We need the side piece that joins an overhead guard's roof to its post, one each side, 200 a year.

Measure back from the post's front edge and down from the guard's top. The post's outer face runs from 0 to 100 mm back and starts 50 mm down. A cross beam ends flush with that face, 38 to 98 back and 10 to 50 down. Two roof bars, 12 mm thick, meet your inner face at 238 and 338 back, 6 to 66 down. At 398 back the rear hoop begins: 12 mm thick, 0 to 70 down, its inner face in line with the post's outer face. On the left, a 6 mm lamp plate also joins, flush with the top, 113 to 363 back.

Allow 2.5 kN a side, pressing down at the hoop joint. Stay within 20 mm of the post's face. Edges are within a hand's reach.

The roof hangs off the post like a bracket, so this piece needs depth at the post and can slim down toward the hoop. A flat plate does that without bending. I cut it from 12 mm S355, the hoop's thickness, so the two butt together flush.

It overlaps the post's face by 191 mm in height, which gives long welds. Its front edge stands 10 mm inside the post's edge, leaving a ledge for the bead. Behind the post it narrows through a 130 mm radius to a strip 70 mm deep, again to match the hoop.

The weakest section is where the curve runs out, 72 mm deep and about 180 mm from the load: 2.5 kN × 180 mm / 10,370 mm³ = 43 MPa. That is low, but a falling load hits harder than a steady one, and the drop test must settle it.

The cut edges are broken by 0.3 mm for hands. One shape serves both sides.

CAD program (build123d, mm):

```python
"""Guard cheek. x runs back and y runs up: the post's front edge lies at x = 852, the guard's top at y = 2240."""

import math
from build123d import *

EDGE_BREAK = 0.3
GUARD_TOP = 2240
HOOP_T = 12
HOOP_Y = (1250, 1450)
CHEEK_OUTLINE = ((918, GUARD_TOP, 8), (862, 2176, 20), (862, 2080, 20), (950, 1996, 3), (985, 2170, 130), (HOOP_Y[0], 2170), (HOOP_Y[0], GUARD_TOP))


def figure(*points):
    """A face through corners (x, y) or (x, y, radius)."""
    spots, stretches = [Vector(p[0], p[1]) for p in points], []
    for k, here in enumerate(spots):
        back, ahead = (spots[k - 1] - here).normalized(), (spots[(k + 1) % len(spots)] - here).normalized()
        radius = points[k][2] if len(points[k]) > 2 else 0
        half = math.acos(max(-1, min(1, back.dot(ahead)))) / 2
        run = radius / math.tan(half)
        stretches.append((here + back * run, here + (back + ahead).normalized() * (radius / math.sin(half) - radius), here + ahead * run) if radius else (here,))
    edges = []
    for this, following in zip(stretches, stretches[1:] + stretches[:1]):
        edges += [Edge.make_three_point_arc(*this)] if len(this) > 1 else []
        edges += [Edge.make_line(this[-1], following[0])] if (this[-1] - following[0]).length > 1e-6 else []
    face = Face(Wire(edges))
    return face if face.normal_at().Z > 0 else -face


def outline(*points, mode=Mode.ADD):
    add(figure(*points), mode=mode)


def break_edges(sheet, thick, size, shortest=0):
    """Chamfers the cut edges on both sides of a sheet; a size of 0 leaves them as they come off the machine."""
    normals = {}
    for face in sheet.faces():
        for edge in face.edges():
            normals.setdefault(edge, []).append(face.normal_at(edge @ 0.5))
    if size:
        chamfer([edge for edge in sheet.edges() if edge.length > shortest and abs(edge.length - thick) > 0.01 and normals[edge][0].dot(normals[edge][-1]) < 0.5], size)


edge = EDGE_BREAK

with BuildPart() as cheek:
    with BuildSketch():
        outline(*CHEEK_OUTLINE)
    extrude(amount=HOOP_T)
    break_edges(cheek, HOOP_T, edge)

result = cheek.part
```
